A ring-shaped board joins the coil ends of a servo motor's stator to its three supply leads; 5,000 are made a year. Each lead feeds every third coil, four in parallel, and the other ends of all twelve coils meet in a star point. A lead carries 6.6 A at up to 480 V, and 28.3 A for 3 s. Seen from the rear, with angles from the x axis, 24 wires of 0.51 mm rise at a radius of 37.5 mm, 4 degrees either side of every 30 degrees. A three-pin socket, with 1 mm pins 4.2 mm apart along the tangent, stands at a radius of 32 mm and 165 degrees. Two thin sensor wires pass at the same radius at 315 degrees. The supporting wall has 5 mm lugs at 60, 180 and 270 degrees, from a radius of 41 mm outward. The housing's bore is 85 mm, with a key 9 mm wide at 0 degrees that reaches in to a radius of 41 mm. A 45.5 mm mandrel fills the middle during potting.

The wires fix the hole pattern; what is left of the shape is how the board finds its place. Three notches, 6 mm wide, fit over the wall's lugs. Their spacing of 120, 90 and 150 degrees allows only one position. A fourth notch, 11 mm wide, takes the housing's key with 1 mm at each side, so the board clocks the whole stator as it drops in.

The ring is 84 mm across, which clears the housing by 0.5 mm all round. Its 48 mm bore leaves 1.25 mm of resin inside its edge.

It is a four-layer circuit board of 1.6 mm FR4, drilled, plated and routed. Coil holes are 0.8 mm and socket holes 1.2 mm after plating, with room for solder. One 4 mm hole, left unplated, passes both sensor wires.

Bare FR4 would join none of the 24 wires, so the board has four copper layers of 0.07 mm, one for each phase and one for the star point. Of each coil's two wires, the one 4 degrees before the coil's own angle joins its phase's layer and the other, 4 degrees past it, the star point's. For the coil at 0 degrees the phase's wire is thus the one at 356. The socket's three pins, in rising angle, feed every third coil from 0, from 30 and from 60 degrees. The copper lies within the 1.6 mm, so the program builds the board's body and gives these joints in its comments, for the layers' artwork. Each layer spreads over the whole ring, but stays 1.5 mm away from the board's edges, the sensor hole and the holes that it doesn't join. Beside the socket's pins, where the nearest coil holes take their share too, at least 6 mm of width is left, or 0.42 mm2. A pin's current parts both ways round the ring, so at most about 17 of the 28.3 A pass there. That is 40 A/mm2, which warms the copper by about 35 K in 3 s if no heat leaves it. At the middle pin itself all 28.3 A leave between the gaps round its neighbours, over twice 4.2 mm: 48 A/mm2 and about 50 K.

The part in FreeCAD (millimetres):

```python
"""Connection board: FR4 with four copper layers of 0.07, one for each phase and one for the star point.

The body is built here. Each layer fills it, but stays 1.5 away from its edges, the sensor hole and the holes that it doesn't join.
"""

import math
import FreeCAD as App
import Part
from FreeCAD import Vector

TEETH = 12
TOOTH_PITCH = 360 / TEETH
CAP_WALL_D = 81.8
TAIL_R = 37.5
TAIL_ANGLE = 4
BOARD_D, BOARD_BORE, BOARD_T, TAIL_HOLE, LUG_W, LUG_ANGLES = 84, 48, 1.6, 0.8, 5, (60, 180, 270)
LOBE_W = 9
CLOCK_D = 82
PHASE_PITCH = 4.2
PHASE_ANGLE = 165
SOCKET_HOLE = 1.2
SENSOR_ANGLE = 315
SENSOR_HOLE = 4
SOCKET_R = 32


def polar(r, angle):
    return Vector(r * math.cos(math.radians(angle)), r * math.sin(math.radians(angle)), 0)


# Of each pair, the first hole joins its phase's layer and the second the star point's
TAILS = [[polar(TAIL_R, k * TOOTH_PITCH + side * TAIL_ANGLE) for side in (-1, 1)] for k in range(TEETH)]
PHASE_SOCKET, SENSOR_SOCKET = [App.Placement(polar(SOCKET_R, angle), App.Rotation(Vector(0, 0, 1), angle + 90)) for angle in (PHASE_ANGLE, SENSOR_ANGLE)]
PHASE_WAYS = [Vector(k * PHASE_PITCH, 0, 0) for k in (-1, 0, 1)]
# In this order the pins join the layers of every third coil from 0, from 30 and from 60 degrees
PHASE_PADS = [PHASE_SOCKET.multVec(way) for way in PHASE_WAYS]


def holes(spots, d, depth):
    return [Part.makeCylinder(d / 2, depth, spot) for spot in spots]


def notch(length, width, angle):
    box = Part.makeBox(length, width, BOARD_T, Vector((BOARD_D - length) / 2, -width / 2, 0))
    corners = [e for e in box.Edges if e.BoundBox.ZLength > BOARD_T / 2]
    return box.makeFillet(0.6, corners).rotated(Vector(0, 0, 0), Vector(0, 0, 1), angle)


board = Part.makeCylinder(BOARD_D / 2, BOARD_T)
# Notches for the supporting wall's lugs and for the housing's key
board = board.cut([notch(BOARD_D - CAP_WALL_D + 0.2, LUG_W + 1, a) for a in LUG_ANGLES])
board = board.cut(notch(BOARD_D - CLOCK_D + 2, LOBE_W + 2, 0))
board = board.cut(Part.makeCylinder(BOARD_BORE / 2, BOARD_T))
board = board.cut(holes([SENSOR_SOCKET.Base], SENSOR_HOLE, BOARD_T))
# Plated holes, in their finished sizes
board = board.cut(holes([spot for pair in TAILS for spot in pair], TAIL_HOLE, BOARD_T))
board = board.cut(holes(PHASE_PADS, SOCKET_HOLE, BOARD_T))

result = board
Part.show(result)
```
